- Holds a robot's six harness cables to its connector box, so that box and harness draw out of the base together.
- Datum: the box's open mouth, positive into the base, on the box's centreline; heights from the floor inside the box.
- Two spacers, 10 mm across, stand on the floor at -40 and -16 mm and end at a height of 25 mm. M4 screws come up through them.
- Three stacked cable clamps, each 18 mm along the carrier, 50 across and 24 high, sit at +52 mm under one M5 x 70 screw from above, with 61 mm under its head.
- The window into the base is 92 mm wide and begins at a height of 18 mm.
- A fitter may pull the clamps with 100 N.
- Dry inside; 500 a year.

This is a short cantilever that should also hold the threads, so that no loose nuts are needed. A flat bar of 6061-T6 does both: it is laser-cut, tapped and tumbled, with no bends.

It is 114 mm long and 20 mm wide, from -50 to +64 mm, which covers both spacers and the clamps' length. At 8 mm thick it gives the M5 thread 1.6 diameters and the M4 threads two.

A pull of 100 N at the clamps acts 68 mm from the nearer M4 hole. The section there is 16 x 8 mm net, so the stress is 6,800 / 171 = 40 MPa, far below the alloy's yield. The bar lies at heights of 25 to 33 mm and passes through the window. R4 corners keep it from cutting cable jackets.

The model, in FreeCAD:

```python
"""Cable carrier. The box's mouth lies at x = -174, with the base toward +x, and the floor inside the box at z = 24."""

import FreeCAD as App
import Part
from FreeCAD import Vector


def panel(u0, u1, v0, v1, z, thick, radius):
    plate = Part.makeBox(u1 - u0, v1 - v0, thick, Vector(u0, v0, z))
    corners = [e for e in plate.Edges if e.BoundBox.ZLength > thick / 2]
    return plate.makeFillet(radius, corners)


def tap(body, spots, size, z, thick):
    holes = [Part.makeCylinder(size / 2, thick + 2, Vector(x, y, z - 1)) for x, y in spots]
    return body.cut(holes)


BOX_LOW = 22
BOX_SHEET = 2
CARRIER_SPACER, CARRIER_THICK, CARRIER_X = (4.3, 10, 0, 25), 8, (-224, -110)  # the harness is clamped to the box, and comes out with it
CARRIER_Z = BOX_LOW + BOX_SHEET + CARRIER_SPACER[3]
CARRIER_BOLTS = [(-214, 0), (-190, 0)], 4
STACK_BOLTS = [(-122, 0)], 5

carrier = panel(*CARRIER_X, -10, 10, CARRIER_Z, CARRIER_THICK, 4)
for spots, size in (CARRIER_BOLTS, STACK_BOLTS):
    carrier = tap(carrier, spots, size, CARRIER_Z, CARRIER_THICK)

result = carrier
Part.show(result)
```
